A sliding rod must not be pulled out of its sleeve when the patient's hand size is being set. Design the stop for its free end; we need 150 a year.

The rod is 9.95 mm across, with a flat end and an M3 thread in its middle, 8 mm deep. The screw is a countersunk M3 x 8. The sleeve's end face is 22 mm across with a 1 mm chamfer outside, and its 10 mm bore opens to 10.8 mm at the mouth. The stop meets that face squarely each time the grip is drawn fully in toward the wrist, and stands up to 40 mm clear of it when the grip is slid out.

Count on a 100 N pull with the slide unlocked, and on knocks. The piece sits at the outermost point of a swinging arm, where hands and sleeves brush past it, and it is wiped with disinfectant.

It has to be wider than the sleeve's mouth and leave nothing to catch on. A plain countersunk washer does that as long as it lies against the sleeve. I turn it from 303 stainless bar, which stands the disinfectant without a coating.

At 14 mm across it overlaps the 10.8 mm mouth by 1.6 mm all round, and stays well inside the sleeve's own face. Inside the rim's chamfer a ring 1.4 mm wide bears on the sleeve, and a 100 N pull on it is under 2 MPa.

It is 2 mm thick. The M3 countersink is 1.66 mm deep, so the head lies flush and a short straight bore of 3.4 mm is left under it. The outer edge has a 1 mm chamfer for passing hands. The inner face is flat right across, because it bears on the rod's end and on the sleeve. Only its rim is broken, by a 0.2 mm chamfer: with the grip slid out it stands 2 mm proud of the rod where hands pass, and left square it would be a sharp edge there. A loose cuff can still hook behind the shoulder, which has to stay, as it is the stop.

The model, in OpenSCAD:

```openscad
// End stop.

$fn = 96;

THREAD = 3;
CLEAR = 3.4;
SINK = 2.24;  // countersink of ISO 10642, times the thread
END_D = 14;
END_T = 2;

BOTTOM_CHAMFER = 0.2;
TOP_CHAMFER = 1;
SINK_DEPTH = (SINK * THREAD - CLEAR) / 2;

END_PROFILE = [
    [CLEAR / 2, 0],
    [END_D / 2 - BOTTOM_CHAMFER, 0],
    [END_D / 2, BOTTOM_CHAMFER],
    [END_D / 2, END_T - TOP_CHAMFER],
    [END_D / 2 - TOP_CHAMFER, END_T],
    [CLEAR / 2 + SINK_DEPTH, END_T],
    [CLEAR / 2, END_T - SINK_DEPTH],
];

module stop() {
    rotate_extrude()
        polygon(END_PROFILE);
}

stop();
```
